We need the part that closes the cylinder of an air gripper and lies against the robot's adapter. Measure heights from its joint with the body, positive toward the robot.

- Body: 100 mm round, with scallops of radius 12 at 208° and 332° and of radius 11 at 292°, all centred at radius 51; 66 mm bore opening to 67 in its last 1.3 mm. M4 screws: radius 42, 60/120/190/230/310/350°.
- Piston: must stop at −3.2 on a land of 33 to 44 mm diameter. Outside the land its face is 1 mm lower. Its 32 mm nut rises to +0.5.
- Fixed centre tube: 24 mm flange from +1.5 to +3, then a 19.85 mm sealed head ending flush with the adapter face at +7.5.
- Opening air arrives at x 9, y 38 and must reach the chamber outside the piston's land. The body has air passages at (−9, 38) and (0, 41) too; around each of the three, an O-ring in an 8 mm seat in the body seals against the cover.
- Adapter: M8 at 30/150/270°, 5 mm dowels at 0/180°, radius 44; M5 air ports at (0, 25), (−9, 38), (0, 41).
- Switches slide in at radius 38.3, at 45°, 135° and 292°, in slots up to 7.2 mm wide.

Pressure is 0.8 MPa. Yearly need: 500.

The cover carries at most 3,421 mm² × 0.8 MPa = 2,740 N, or 456 N per screw. It is 6061-T6, turned so that spigot, seal groove, joint face and tube seat share one chucking, then milled, drilled and hard anodised.

The plate is 7.5 mm thick, flush with the tube. A 65.9 mm spigot, 4 mm long, centres it. The spigot's seal groove starts 1.3 mm down, past the bore's lead-in. A 0.8 mm dish puts the piston's stop at −3.2, and a 34 mm recess clears the nut by 1 mm.

Opening air arrives outside the spigot's seal, so it crosses above it: up, inward through a 3.3 mm drilling at mid-thickness, and down at radius 26. A set screw plugs the drilling's outer end.

Counterbores 4.4 mm deep sink the 4 mm screw heads below the adapter face. Open grooves 7.2 mm wide let the switches in from the rear.

The model, in FreeCAD:

```python
"""Rear cover."""

import math
import FreeCAD as App
import Part
from FreeCAD import Vector

TOP_Z = 56
MOUNT_Z = 63.5
WEB_ANGLES = (30, 150, 270)
LEAD_IN = 0.5
SEAL_LEAD_L = 1.3  # length of a lead-in that an O-ring passes: 21 degrees
EDGE = 0.3
CYLINDER_D = 100
SCALLOP_AT = 51
SCALLOP_R = 12
SCALLOP_ANGLES = (208, 332)
SWITCH_ANGLE = 292
SWITCH_SCALLOP_R = 11
C_SLOT_ANGLES = (45, 135)
COVER_SEAL_GROOVE = (63.6, 1.85)
MOUNT_AT = 44
MOUNT_CLEAR = 8.4
DOWEL_ANGLES = (0, 180)
DOWEL_CLEAR = 5.3
SCREW_CLEAR = 4.5
COVER_SCREW_AT = 42
COVER_SCREW_ANGLES = (60, 120, 190, 230, 310, 350)
COUNTERBORE_D, COUNTERBORE_DEPTH = 8, 4.4
PORT_X = 9
PASSAGE_D, PASSAGE_Y, PURGE_Y = 3.3, 38, 41
OPEN_PASSAGE, CLOSE_PASSAGE, PURGE_PASSAGE = (PORT_X, PASSAGE_Y), (-PORT_X, PASSAGE_Y), (0, PURGE_Y)
CROSS_Z, INLET_AT, INLET_D = 3.75, 26, 4  # the opening air crosses over the spigot's seal inside the cover
DIRECT_PORTS = ((0, 25), CLOSE_PASSAGE, PURGE_PASSAGE)
PORT_PLUG = (5, 5)
CROSS_PLUG = (4, 4)
CROSS_THREAD_DEPTH = 6
COVER_T = MOUNT_Z - TOP_Z
COVER_GROOVE_W, COVER_GROOVE_AT = 7.2, 38.6
COVER_SCALLOP_AT, COVER_SCALLOP_ANGLE, COVER_SCALLOP_R = 48.5, 329, 9.5
COVER_LOBE_R = 5
SPIGOT_D, SPIGOT_H = 65.9, 4
COVER_SEAL_DEPTH = SEAL_LEAD_L + COVER_SEAL_GROOVE[1] / 2
DISH_D, DISH_DEPTH = 58, 0.8
NUT_ROOM_D, NUT_ROOM_Z = 34, 1.5
HEAD_D = 20
HEAD_L = 4.5
FLANGE_D = 24
FLANGE_PLAY = 0.2
MAGNET_ANGLES = (*C_SLOT_ANGLES, SWITCH_ANGLE)
FAR = 100
UP = Vector(0, 0, 1)


def polar(radius, angle):
    return radius * math.cos(math.radians(angle)), radius * math.sin(math.radians(angle))


def around(radius, angles):
    """Places (x, y) on a circle."""
    return [polar(radius, a) for a in angles]


def bearing_of(point):
    return math.degrees(math.atan2(point[1], point[0]))


def groove_corners(from_d, groove, z):
    """Corners (radius, z) of an O-ring groove, going up."""
    d, w = groove
    return [(from_d / 2, z - w / 2), (d / 2, z - w / 2), (d / 2, z + w / 2), (from_d / 2, z + w / 2)]


def revolved(corners):
    """A solid of revolution about Z from its corners (radius, z)."""
    points = [Vector(r, 0, z) for r, z in corners]
    return Part.Face(Part.makePolygon(points + points[:1])).revolve(Vector(0, 0, 0), UP, 360)


def drilled(d, depth, start, direction):
    """A blind hole with its 118 degree point."""
    point = d / 2 / math.tan(math.radians(59))
    hole = Part.makeCylinder(d / 2, depth, start, direction)
    return hole.fuse(Part.makeCone(d / 2, 0, point, start + direction * depth, direction))


def through(d, places):
    """Holes through the whole part."""
    return [Part.makeCylinder(d / 2, 2 * FAR, Vector(x, y, -FAR)) for x, y in places]


def cover_plate():
    """The body's round with its scallops, an open groove over each switch, and a rounded lobe over part of the body's scallop at 332 degrees."""
    plate = Part.makeCylinder(CYLINDER_D / 2, COVER_T)
    plate = plate.cut(Part.makeCylinder(COVER_SCALLOP_R, COVER_T, Vector(*polar(COVER_SCALLOP_AT, COVER_SCALLOP_ANGLE), 0)))
    upright = [e for e in plate.Edges
               if abs(e.CenterOfMass.z - COVER_T / 2) < 1e-4 and e.CenterOfMass.y < -1]
    plate = plate.makeFillet(COVER_LOBE_R, [max(upright, key=lambda e: e.CenterOfMass.y)])

    plate = plate.cut(Part.makeCylinder(SCALLOP_R, COVER_T, Vector(*polar(SCALLOP_AT, SCALLOP_ANGLES[0]), 0)))
    plate = plate.cut(Part.makeCylinder(SWITCH_SCALLOP_R, COVER_T, Vector(*polar(SCALLOP_AT, SWITCH_ANGLE), 0)))

    r = COVER_GROOVE_W / 2
    start, end = Vector(COVER_GROOVE_AT, -r, 0), Vector(COVER_GROOVE_AT, r, 0)
    sides = Part.makePolygon([start, Vector(FAR, -r, 0), Vector(FAR, r, 0), end])
    bottom = Part.Arc(end, Vector(COVER_GROOVE_AT - r, 0, 0), start).toShape()
    groove = Part.Face(Part.Wire(sides.Edges + [bottom])).extrude(Vector(0, 0, COVER_T))
    for a in MAGNET_ANGLES:
        plate = plate.cut(groove.rotated(Vector(0, 0, 0), UP, a))
    return plate.removeSplitter()


cover = cover_plate()

# Spigot with its seal groove, stop face, room for the ring nut and seat of the centre tube
spigot = revolved([(0, -SPIGOT_H), (SPIGOT_D / 2 - EDGE, -SPIGOT_H), (SPIGOT_D / 2, EDGE - SPIGOT_H),
                   *groove_corners(SPIGOT_D, COVER_SEAL_GROOVE, -COVER_SEAL_DEPTH), (SPIGOT_D / 2, 0), (0, 0)])
cover = cover.fuse(spigot).removeSplitter()
stop_z, seat_z, flange = DISH_DEPTH - SPIGOT_H, COVER_T - HEAD_L, (FLANGE_D + FLANGE_PLAY) / 2
cover = cover.cut(revolved([
    (0, -SPIGOT_H), (DISH_D / 2, -SPIGOT_H), (DISH_D / 2, stop_z), (NUT_ROOM_D / 2, stop_z), (NUT_ROOM_D / 2, NUT_ROOM_Z), (flange, NUT_ROOM_Z),
    (flange, seat_z), (HEAD_D / 2 + LEAD_IN, seat_z), (HEAD_D / 2, seat_z + SEAL_LEAD_L), (HEAD_D / 2, COVER_T), (0, COVER_T)]))

# Way of the opening air: up from the housing, inward along a plugged drilling, and down into the rear chamber
way = bearing_of(OPEN_PASSAGE)
outward = Vector(*polar(1, way), 0)
mouth = Vector(*polar(CYLINDER_D / 2, way), CROSS_Z)
cover = cover.cut(drilled(PASSAGE_D, CYLINDER_D / 2 - INLET_AT, mouth, outward * -1))
cover = cover.cut(Part.makeCylinder(CROSS_PLUG[0] / 2, 2 * CROSS_THREAD_DEPTH, mouth - outward * CROSS_THREAD_DEPTH, outward))
for at, z in ((OPEN_PASSAGE, 0), (polar(INLET_AT, way), stop_z)):
    cover = cover.cut(drilled(INLET_D, CROSS_Z - z, Vector(*at, z), UP))

# Holes of the mounting face
screws = around(COVER_SCREW_AT, COVER_SCREW_ANGLES)
cover = cover.cut([Part.makeCylinder(COUNTERBORE_D / 2, COUNTERBORE_DEPTH, Vector(x, y, COVER_T - COUNTERBORE_DEPTH))
                   for x, y in screws])
cover = cover.cut(through(SCREW_CLEAR, screws))
cover = cover.cut(through(MOUNT_CLEAR, around(MOUNT_AT, WEB_ANGLES)))
cover = cover.cut(through(DOWEL_CLEAR, around(MOUNT_AT, DOWEL_ANGLES)))
cover = cover.cut(through(PORT_PLUG[0], DIRECT_PORTS))

result = cover.removeSplitter()
Part.show(result)
```
